The gas nozzle at a welding torch's tip must be held firmly, yet stay insulated from the live neck behind it. Zero is the neck's end face, forward is positive.

The neck is 20 mm across and lies behind zero. In front of it stand a live collar, 19 mm across from 0 to 3, and a live 12 mm stem. Two bought ceramic bushes slip over the stem, each 15.9 across and 4.5 long with a flange 19 by 2. The rear flange rests on the collar and spans 3 to 5. A nut on the stem presses the front flange, whose inner face lies at 15. The nozzle is 25 outside, screws on by an M22 × 1 thread and seats at 7.

It gets hot, up to about 300 °C, and spatter flies everywhere. We need 800 a year.

Heat rules out plastic, and the piece has a thread that is used often, so I turn it from brass and nickel plate it.

Its core is a 16 mm bore from 5 to 15. The two bushes enter from both ends and leave 1 mm between them, so the nut clamps the brass between ceramic flanges and never ceramic against ceramic. No part of the holder touches the stem.

Behind the core a skirt reaches 24 mm back over the neck. Its 22 mm bore keeps 1 mm of air round the live tube, clears the bush's flange, and stops spatter from bridging the gap at the rear bush. Outside it is 27 mm, with two shallow grooves. The shoulder at 7 gives the nozzle a square seat. The M22 × 1 thread follows a short relief, where the wall is 2.2 mm. The front bush lies inside the nozzle, and spatter that gets in there can still bridge its 2 mm flange, so clean it off whenever the nozzle is unscrewed.

The model, in FreeCAD:

```python
"""Nozzle holder."""

import FreeCAD as App
import Part
from FreeCAD import Vector

NECK_D = 20
NOZZLE_THREAD = 22
HOLDER_WEB = 5
HOLDER_END = 15
HOLDER_GRIP = 24
NOZZLE_SEAT = 7


def chamfered(profile, size=0.4):
    """Breaks every square outside corner of a profile."""
    points = []
    for (d0, z0), (d, z), (d1, z1) in zip([profile[-1], *profile], profile, [*profile[1:], profile[0]]):
        a = Vector((d0 - d) / 2, z0 - z, 0).normalize()
        b = Vector((d1 - d) / 2, z1 - z, 0).normalize()
        outside = d > 0 and b.cross(a).z > 0.999
        points += [(d + 2 * size * v.x, z + size * v.y) for v in (a, b)] if outside else [(d, z)]
    return points


def stepped(outside, bore, start=0, chamfer=0.4):
    """A profile from steps (diameter, height at which it ends)."""
    def chain(steps):
        return [(d, z) for (d, top), low in zip(steps, [start, *(z for _, z in steps)]) for z in (low, top)]
    return chamfered(chain(outside) + chain(bore)[::-1], chamfer)


def lathe_section(profile):
    points = [Vector(d / 2, 0, z) for d, z in profile]
    return Part.Face(Part.makePolygon(points + [points[0]]))


BUSH_D = 16
NOZZLE_HOLDER = stepped([(27, -19), (25, -16), (27, -10), (25, -8), (27, NOZZLE_SEAT), (20.5, NOZZLE_SEAT + 2), (NOZZLE_THREAD, HOLDER_END)],
                        [(NECK_D + 2, HOLDER_WEB), (BUSH_D, HOLDER_END)], start=-HOLDER_GRIP, chamfer=0.3)

result = lathe_section(NOZZLE_HOLDER).revolve(Vector(0, 0, 0), Vector(0, 0, 1), 360)
Part.show(result)
```
